Please house the control electronics at the operator's end of a driverless vehicle. You design the box body: floor and long walls. End plates with cable entries are welded in, and a flat lid on foam closes the top.

Datum: middle of the box floor, x along the box.
- Navigation computer: 190 x 130 x 50 mm, centred at x = -140; screws at x = -245 and -35 mm.
- Safety controller: 190 x 110 x 55 mm, centred at x = 130; screws at x = 25 and 235 mm.
- Fuse block: 110 x 22 x 50 mm, centred at x = 150, y = 67; screws at x = 85 and 215 mm.
- All have 16 mm plugs on top. Their M5 screws go on into the steel plate below.
- Free space: 650 mm along x, 227 mm across, 279 mm up.

Dust and splashes must stay out, to IP54. Cables enter at both ends through 48 mm holes. 40 a year.

A folded channel needs no tooling and has no seam along its floor. I use 3 mm DC01, laser-cut and bent four times, then powder coated once the ends are in. At the four top corners the lips' bends leave a notch beside the end plates, 6 mm wide and 6 mm deep. Left open, it would miss IP54, as the lid's foam reaches only 2 mm down into it. So all four are filled with weld and ground flush with the lips before coating, and the foam has a level seat all round.

The units need 143 mm of width, and 164 mm inside leaves some for cables. With the walls that makes 170 mm. At the top both walls turn outward into 25 mm lips, 220 mm overall, which still fits the 227 mm space. Turned inward, they would block the fuse block from being lifted out.

The tallest unit with its plugs reaches 74 mm. A height of 145 mm leaves room above for cables to bend and for the end entries to sit clear of the units. The length of 620 mm gives at least 50 mm of free space beyond the units' feet at each end.

Six 7.1 mm holes in the lips take pressed-in standoffs for the lid. Six 6.6 mm holes in the floor let the units' screws pass into the plate below, so they hold the box down too. The box is bedded on polyurethane sealant, which closes these holes to dust and splashes.

The model, in FreeCAD:

```python
"""Control box."""

import FreeCAD as App
import Part
from FreeCAD import Vector

CLEAR = {3: 3.4, 4: 4.5, 5: 5.5, 6: 6.6, 8: 9, 10: 11, 12: 13.5, 16: 17.5, 20: 22}  # ISO 273 clearance holes
SHEET, BEND_R = 3, 3  # sheet thickness, inside bend radius
BOX_L, BOX_LIP, LID_SCREW_X, LID_SCREW_IN = 620, 25, (-270, 0, 270), 8
LID_STANDOFF = (7.1, 8)
CONTROL_W = 170
CONTROL_H = 145
FOOT_L = 20
COMPUTER = (190, 130, 50, [(-65, -35), (-65, 35), (0, 0), (65, -35), (65, 35), (-25, -35), (-25, 35), (25, 35)])
SAFETY = (190, 110, 55, [(-70, -30), (-70, 30), (-20, 0), (30, -30), (30, 30), (70, -30), (70, 30), (-20, 30)])
FUSE_BLOCK = (110, 22, 50, [(35, 0), (-20, 0)])
COMPUTER_AT, SAFETY_AT, FUSE_BLOCK_AT = (-140, 0), (130, 0), (150, 67)


def shifted(points, at):
    return [(at[0] + x, at[1] + y) for x, y in points]


def holes(d, at):
    """Holes along z, right through."""
    return [Part.makeCylinder(d / 2, CONTROL_H + 2, Vector(x, y, -1)) for x, y in at]


def feet(unit, at):
    """The two screw holes of an electrical unit."""
    reach = (unit[0] + FOOT_L) / 2
    return shifted([(-reach, 0), (reach, 0)], at)


CONTROL_FEET = feet(COMPUTER, COMPUTER_AT) + feet(SAFETY, SAFETY_AT) + feet(FUSE_BLOCK, FUSE_BLOCK_AT)


def lid_screws(width):
    return [(x, side * (width / 2 + BOX_LIP - LID_SCREW_IN)) for side in (-1, 1) for x in LID_SCREW_X]


def bend(shape, r, corners):
    """Round the long edges that run through these (y, z) corners, on both sides of the box."""
    edges = [
        e for e in shape.Edges
        if abs(e.Length - BOX_L) < 0.01
        and any(abs(abs(e.CenterOfMass.y) - y) < 0.01 and abs(e.CenterOfMass.z - z) < 0.01 for y, z in corners)
    ]
    return shape.makeFillet(r, edges)


def folded_box(width, height):
    """Floor, two walls and their outward lips."""
    outer, inner, lip = width / 2, width / 2 - SHEET, width / 2 + BOX_LIP
    half = [(inner, SHEET), (inner, height), (lip, height), (lip, height - SHEET), (outer, height - SHEET), (outer, 0)]
    outline = half + [(-y, z) for y, z in reversed(half)]
    points = [Vector(-BOX_L / 2, y, z) for y, z in outline]
    section = Part.Face(Part.makePolygon(points + points[:1]))
    box = section.extrude(Vector(BOX_L, 0, 0))
    box = bend(box, BEND_R, [(inner, SHEET), (outer, height - SHEET)])
    return bend(box, BEND_R + SHEET, [(outer, 0), (inner, height)])


def make_control_box():
    # Once the end plates are in, the notches beside them at the lips' bends are filled with weld and ground flush
    box = folded_box(CONTROL_W, CONTROL_H)
    return box.cut(holes(LID_STANDOFF[0], lid_screws(CONTROL_W)) + holes(CLEAR[6], CONTROL_FEET))


result = make_control_box()
Part.show(result)
```
